- A glowing eye for a life-size figure's face. It should light up evenly, with no bright dot from the lamp.
- It is glued into a 20 mm round hole in a skin of soft vinyl (plasticised PVC) 2 mm thick, and bulges like an eyeball.
- Datum: the back of the eye. A white 5 mm lamp enters there along the axis. Its flange is 5.8 mm across and its dome reaches 7.6 mm in.
- Behind the hole there are 40 mm of free depth for eye and leads.
- Dry or slightly damp air. 20,000 a year, two per figure.

To hide the lamp, the eye needs a milky wall and some distance in front of the light. I mould it as a thin cup, 17 mm long, open at the back. Opal polystyrene won't do: plasticiser from the vinyl skin softens and crazes it where the two touch. So the material is natural polypropylene, which is milky too and withstands the plasticiser. It needs a primer wherever it is glued, at the skin and round the lamp, and a mould cut for its greater shrinkage. The lamp's tip stays 7.6 mm behind the inside of the front wall. Whether a brighter spot still shows in the middle is to be tested.

The body is 19.9 mm across, a close fit in the skin's hole, and narrows slightly toward the front for draft. The front is part of a 12 mm radius ball, which gives the bulge. The wall is 1.5 mm.

A milky tube in the middle, which runs right to the front wall, holds the lamp and lets light through to the sides. Its bore is 5.2 mm at the back and narrows to 4.9 mm, which centres the lamp as it is pushed in, while the 5.8 mm flange stops at the rim.

The part in CadQuery (millimetres):

```python
"""Eye, in natural polypropylene: plasticiser from the vinyl skin would craze polystyrene."""

import math
import cadquery as cq

EYE_D = 20
EYE_BALL_R = 12
EYE_L = 17
EYE_WALL = 1.5
LED_D = 5


def post(d, length, draft=1):
    """A round boss or core pin, d across at its start, that grows by its draft."""
    return cq.Workplane("XY").circle(d / 2).extrude(length, taper=-draft)


def eyeball(wall):
    radius, ball = EYE_D / 2 - 0.03 - wall, EYE_BALL_R - wall
    centre = EYE_L - EYE_BALL_R
    shoulder = centre + math.sqrt(ball ** 2 - (radius - 0.12) ** 2)
    half = math.asin((radius - 0.12) / ball) / 2
    return (
        cq.Workplane("XZ")
        .moveTo(0, 0)
        .lineTo(radius, 0)
        .lineTo(radius - 0.12, shoulder)
        .threePointArc((ball * math.sin(half), centre + ball * math.cos(half)), (0, EYE_L - wall))
        .close()
        .revolve(360, (0, 0, 0), (0, 1, 0))
    )


outer, room = eyeball(0), eyeball(EYE_WALL)
eye = (
    outer
    .cut(room)
    .union(post(LED_D + 2.2, EYE_L - EYE_WALL, 0.6))  # holder for the lamp
    .cut(post(LED_D + 0.2, EYE_L - EYE_WALL - 0.3, -0.6))
)

result = eye
```
